Fingers can be drawn in where small belts link the rollers of a carton conveyor. Cover that strip along the whole 1085 mm; 200 a year.

Datum: outer face of the side frame x = 0, x toward the lane; discharge end y = 0; tops of the rollers z = 0.
- The side frame is 40 wide, its top at z = -4. M6 threads in it at x = 16, y = 205, 605 and 1005 also hold swing arms, which lie on top of the cover. The arms carry a high guide. Folded back, its face stands at x = 43; for lanes down to 270 wide they swing it in over the rollers, and themselves reach to x = 155.
- The rollers' ends are stepped down to z = -3.5 as far as x = 97; beyond that they have full diameter. The belts run within the step, at x = 72 and 85, no higher than z = -4.
- Cartons slide overhead at z = 0, coming from the far end, and must not catch.

Height is the whole problem: 3.5 mm lie between the turning roller ends and the cartons. I use 1 mm DC01 and set it from z = -2.4 to -1.4. That leaves 1.1 mm to the rollers below and 1.4 mm to the cartons above. Sheet of 2 mm would leave only 0.75 on each side, less than such a long strip may sag or warp.

The strip lies on 1.6 mm washers on the side frame and is held by the swing arms' own three screws, through 6.6 mm holes. No extra fixings stand up beside the lane.

The sheet alone fails twice here. Arms that lie on it have their undersides at z = -1.4, so when they swing in past x = 97 they strike the rollers, which stand 1.4 mm higher. And it is too limp between screws 400 mm apart: 10 N at its free edge, midway, moves it 4.5 mm (2.0 in bending, 2.5 in twist), down onto the turning rollers or up into the cartons and away from the belts. So a steel flat bar 25 x 5 is glued along the whole top, centred on x = 16 and with the same three holes. The arms lie on the bar and pass 3.6 mm over the rollers, and the same 10 N moves the edge about 0.5 mm. The bar stands higher than the cartons' bottoms, but it ends at x = 28.5, outside the lane. Of the swing arms' designer I ask screws 5 mm longer, M6 x 25, and that arms and high guide may stand 5 mm higher.

It runs from x = 1 to x = 94. So it covers both belts and stops 3 mm short of the rollers' full diameter.

At the infeed, the corner toward the lane is cut off by 10 mm, so an arriving carton slides past that corner. Left flat, the rest of the end, 41 mm of it in the lane, would still meet the cartons square, and a carton bottom that hangs down more than 1.4 mm would catch on it. So the end is slit 15 mm deep at x = 42 and the part toward the lane is bent down by 30 degrees, which puts its edge 7.5 mm lower: a bottom that hangs down by up to 8.9 mm rides up on it. The other corners have a 4 mm radius for the hands, and so have the bar's. The sheet is a laser-cut blank with one bend.

The part in build123d (millimetres):

```python
"""Nip cover, drawn at its place in the cell: the brief's zero lies at (-240, 1685, 560), with the same directions."""

import math
from collections import namedtuple
from build123d import *

THIN = 1
CONVEYOR_YS, CONVEYOR_X, SIDE, SIDE_TOP = (1685, 2770), 220, (40, 100, 3), 556
INSIDE = CONVEYOR_X - SIDE[0] / 2
SWING_ARM, SWING_X, BRACKET_YS = (130, 24, 6), -CONVEYOR_X - 4, (1760, 2160, 2560)  # the high guide stands folded back; on its three arms it swings in to lanes down to 270 wide
NIP_COVER_EDGE, NIP_COVER_LIFT, NIP_COVER_LEAD = -146, 1.6, 10  # a strip over the rollers' belts, on washers, 1.4 under the rollers' tops and cut back at the infeed
NIP_COVER_BAR = (25, 5)  # flat bar glued on top, drawn as one with the sheet: it stiffens the strip and carries the swing arms clear of the rollers
NIP_COVER_LIP, NIP_COVER_SLIT = (15, 30), -198  # the infeed end's part in the lane: its length and how many degrees it is bent down; where it begins, beside a slit 1 wide
DOWN = (0, 0, -1)
CUT = Mode.SUBTRACT
CLEAR = {2.5: 2.9, 3: 3.4, 4: 4.5, 5: 5.5, 6: 6.6, 8: 9, 10: 11, 12: 13.5, 14: 15.5}
HEAD = {2.5: 4.5, 3: 5.5, 4: 7, 5: 8.5, 6: 10, 8: 13, 10: 16, 12: 18, 14: 21}
SUNK = 2.24  # a countersunk head's diameter over its thread's
Round = namedtuple("Round", "r")
Drilling = namedtuple("Drilling", "at way d depth through tap pitch thread sink bore ream", defaults=(True, 0, 0, 0, 0, None, False))


def clear(m, at, way, depth, sunk=None, bored=0):
    """A clearance hole; sunk: how far a countersunk head lies under the face; bored: the depth of a counterbore."""
    return Drilling(at, way, CLEAR[m], depth, sink=0 if sunk is None else round(SUNK * m + 2 * sunk, 2), bore=(HEAD[m] + 1 + (m > 6), bored) if bored else None)


def drill(holes):
    """Cuts holes from the part that is being built. Threads stand at their major diameter."""
    cutters = []
    for h in holes:
        wall = [((h.tap or h.d) / 2, -1)]
        if h.sink:
            wall = [(h.sink / 2 + 1, -1), (h.d / 2, (h.sink - h.d) / 2)]
        if h.bore:
            wall = [(h.bore[0] / 2, -1), (h.bore[0] / 2, h.bore[1]), (h.d / 2, h.bore[1])]
        if h.tap and not h.through:
            wall += [(h.tap / 2, h.thread), (h.d / 2, h.thread)]
        end = h.depth + h.through
        face = Face(Wire.make_polygon([(r, 0, z) for r, z in [(0, -1), *wall, (wall[-1][0], end), (0, end)]]))
        cutters.append(Plane(h.at, z_dir=h.way).location * Solid.revolve(face, 360, Axis.Z))
    add(cutters, mode=CUT)


def contour(points):
    """A closed outline as (start, end, middle of the arc or None). A third value on a corner is its chamfer, or Round(radius)."""
    marks = []
    for before, p, after in zip(points[-1:] + points[:-1], points, points[1:] + points[:1]):
        here = Vector(p[:2])
        if len(p) < 3 or not p[2]:
            marks.append((here, here, None))
            continue
        a, b = ((Vector(q[:2]) - here).normalized() for q in (before, after))
        half = math.radians(a.get_angle(b)) / 2
        back = p[2].r / math.tan(half) if isinstance(p[2], Round) else p[2]
        middle = here + (a + b).normalized() * (p[2].r / math.sin(half) - p[2].r) if isinstance(p[2], Round) else None
        marks.append((here + a * back, here + b * back, middle))
    runs = [run for mark, after in zip(marks, marks[1:] + marks[:1]) for run in (mark, (mark[1], after[0], None))]
    return [run for run in runs if (run[0] - run[1]).length > 1e-6]


def outline(points, on=Plane.XY):
    return on * Face(Wire([Edge.make_line(a, b) if m is None else Edge.make_three_point_arc(a, m, b) for a, b, m in contour(points)]))


def prism(points, z0, z1, on=Plane.XY, mode=Mode.ADD):
    extrude(outline(points, on.offset(z0)), z1 - z0, dir=on.z_dir, mode=mode)


SWING_PIVOTS = [(SWING_X, y + SWING_ARM[0]) for y in BRACKET_YS]
NIP_COVER_Z = SIDE_TOP + NIP_COVER_LIFT
NIP_COVER_TOP = NIP_COVER_Z + THIN
SWING_Z = NIP_COVER_TOP + NIP_COVER_BAR[1]

with BuildPart() as cover:
    outer, (head, infeed), (long, fall) = 1 - INSIDE - SIDE[0], CONVEYOR_YS, NIP_COVER_LIP
    bend, slit, half = infeed - long, NIP_COVER_SLIT - 1, NIP_COVER_BAR[0] / 2
    prism([(outer, head, Round(4)), (NIP_COVER_EDGE, head, Round(4)), (NIP_COVER_EDGE, bend), (slit, bend), (slit, infeed, Round(4)), (outer, infeed, Round(4))], NIP_COVER_Z, NIP_COVER_TOP)
    lip = Plane((0, bend, NIP_COVER_TOP), x_dir=(1, 0, 0), z_dir=(0, math.sin(math.radians(fall)), math.cos(math.radians(fall))))
    prism([(NIP_COVER_SLIT, 0), (NIP_COVER_EDGE, 0), (NIP_COVER_EDGE, long, NIP_COVER_LEAD), (NIP_COVER_SLIT, long, Round(4))], -THIN, 0, lip)  # the bend is drawn sharp
    prism([(SWING_X - half, head, Round(4)), (SWING_X + half, head, Round(4)), (SWING_X + half, infeed, Round(4)), (SWING_X - half, infeed, Round(4))], NIP_COVER_TOP, SWING_Z)
    drill([clear(6, (*p, SWING_Z), DOWN, SWING_Z - NIP_COVER_Z) for p in SWING_PIVOTS])

result = cover.part
```
